- Closes a reusable staining jar against evaporation, dust and splashes; it needn't be leakproof in transport.
- The jar's neck, measured from its rim plane and axis:
  - male thread 50.5 x 2, two starts, right-hand, 0.9 deep, from 0.4 to 6 mm below the rim
  - flat rim, 45.4 to 48.7 mm across
  - mouth narrowing downwards by 10 degrees a side, for 4.2 mm
  - neck ends 7.1 mm below the rim, with nothing wider for 80 mm beneath it.
- Glass slides stand up through the mouth to 8.2 mm above the rim, within a centred 26 x 26 mm square.
- Room: 65 mm across, 31 mm above the rim.
- Turned by a wet glove: off within 1.5 turns, at 1 N m or less; survives 2 N m.
- Meets stain, ethanol and bleach; autoclaved loose at 121 °C.
- 50,000 a year, as cheaply as possible.

A separate gasket would add cost and trap stain, so the seal is part of the moulding. Polypropylene takes the autoclave and is flexible enough for a thin lip: 0.7 mm at the tip, 5.2 long, dipping 3 mm into the mouth. It is moulded 0.15 mm a side too large for the taper, so closing bends it in over the last 0.85 mm. A 1 mm groove frees it from the step outside it, which lands on the rim as stop and second seal.

The skirt ends 6 mm below the rim and engages 5.2 mm of thread: 1.3 turns at a 4 mm lead. Its wall is about 2 mm, like the dome's; only the ring behind the step is nearly twice that, and cools last. The dome rises 16.4 mm above the rim to pass over the slides, with little to spare at their outer corners.

For wet gloves the skirt has 210 knurls, 0.15 mm proud, which run along the mould's pull. The tool parts at the 57 mm bead, and its threaded core unscrews.

CAD program (build123d, mm):

```python
"""Cap, upright on the jar's axis: z = 0 is the lower edge of its bead, 5.3 mm below the jar's rim.

HEIGHT, RIM_Z, THREAD_TOP and CAP_Z are heights above the bench on which the jar stands.
"""

from math import radians, tan
from build123d import *

HEIGHT = 115
DRAFT = 0.5  # degrees, on ribs and cores
RIM_Z, MOUTH_D, SEAT_ANGLE = 98.6, 45.4, 10  # the mouth is the taper seat of the seal
THREAD_D = 50.5
PITCH = 2
STARTS = 2
TURNS = 1.3
LEAD_IN = 0.4
LEAD = STARTS * PITCH
THREAD_TOP = RIM_Z - LEAD_IN
CAP_Z = 93.3
CAP_WALL = 2
SKIRT_D, SKIRT_H, SKIRT_DRAFT, SKIRT_R = 54.8, 9.5, 1, 2.5
BEAD_D, BEAD_H = 57, 1.6
DOME_D, CROWN_R, CROWN_ANGLE, CAP_BLEND = 47, 35, 28, 0.4
KNURLS, KNURL_R, KNURL_PROUD, KNURL_H = 210, 0.38, 0.15, 5.4
LIP_T, LIP_R, LIP_DIP = 0.7, 0.3, 3  # thin sealing lip, and how deep it goes into the mouth
LIP_SQUEEZE = 0.15  # a side: the thread draws the lip down the seat, which bends it in by this much
GROOVE_W = 1  # frees the lip from the step, which then lands on the rim as stop and second seal
CEILING, STEP_Z = SKIRT_H - CAP_WALL, RIM_Z - CAP_Z
CAP_THREAD_Z = THREAD_TOP - TURNS * LEAD - CAP_Z
MOUTH_Z, BEAD_ARC = CAP_THREAD_Z - LEAD_IN, 162  # under the bead the skirt slopes down to the start of the thread


def slope(degrees):
    return tan(radians(degrees))


def seat_radius(z):
    return MOUTH_D / 2 - (RIM_Z - z) * slope(SEAT_ANGLE)


skirt_r, bore_r, dome_r = SKIRT_D / 2, THREAD_D / 2, DOME_D / 2
top_r = skirt_r - (SKIRT_H - BEAD_H) * slope(SKIRT_DRAFT)
tip_z, centre = STEP_Z - LIP_DIP, (0, HEIGHT - CAP_Z - CROWN_R)
tip_r, lean = seat_radius(CAP_Z + tip_z + LIP_R) + LIP_SQUEEZE, (CEILING - tip_z) * slope(DRAFT)
root_r, step_r = tip_r + lean, tip_r + lean + GROOVE_W
with BuildPart() as cap:
    with BuildSketch(Plane.XZ) as section:
        with BuildLine():
            # Dome, ledge, skirt and bead
            crown = CenterArc(centre, CROWN_R, 90, -CROWN_ANGLE)
            TangentArc(crown @ 1, (dome_r, SKIRT_H), tangent=crown % 1)
            Polyline((dome_r, SKIRT_H), (top_r, SKIRT_H), (skirt_r, BEAD_H), (BEAD_D / 2 - BEAD_H / 2, BEAD_H))
            bead = JernArc((BEAD_D / 2 - BEAD_H / 2, BEAD_H), (1, 0), BEAD_H / 2, -BEAD_ARC)
            # Lead-in, threaded bore and step; groove and sealing lip; inside of the dome
            bore = Polyline(bead @ 1, (bore_r + LEAD_IN, MOUTH_Z), (bore_r, CAP_THREAD_Z), (bore_r, STEP_Z), (step_r + lean, STEP_Z))
            lip = Polyline(bore @ 1, (step_r, CEILING), (root_r, CEILING), (tip_r, tip_z), (tip_r - LIP_T, tip_z), (tip_r - LIP_T - lean, CEILING))
            lining = CenterArc(centre, CROWN_R - CAP_WALL, 90, -CROWN_ANGLE)
            TangentArc(lining @ 1, lip @ 1, tangent=lining % 1)
            Line(lining @ 0, crown @ 0)
        make_face()
        blends = [(dome_r, SKIRT_H), (bore_r, STEP_Z), (step_r, CEILING), (root_r, CEILING)]
        for corner, radius in [((top_r, SKIRT_H), SKIRT_R), ((tip_r, tip_z), LIP_R), *[(corner, CAP_BLEND) for corner in blends]]:
            fillet(section.vertices().sort_by_distance(corner)[0], radius)
    revolve()

    # Knurl
    with BuildSketch(Plane.XY.offset(BEAD_H)):
        with PolarLocations(skirt_r + KNURL_PROUD - KNURL_R, KNURLS):
            Circle(KNURL_R)
    extrude(amount=KNURL_H, taper=SKIRT_DRAFT)

result = cap.part
```
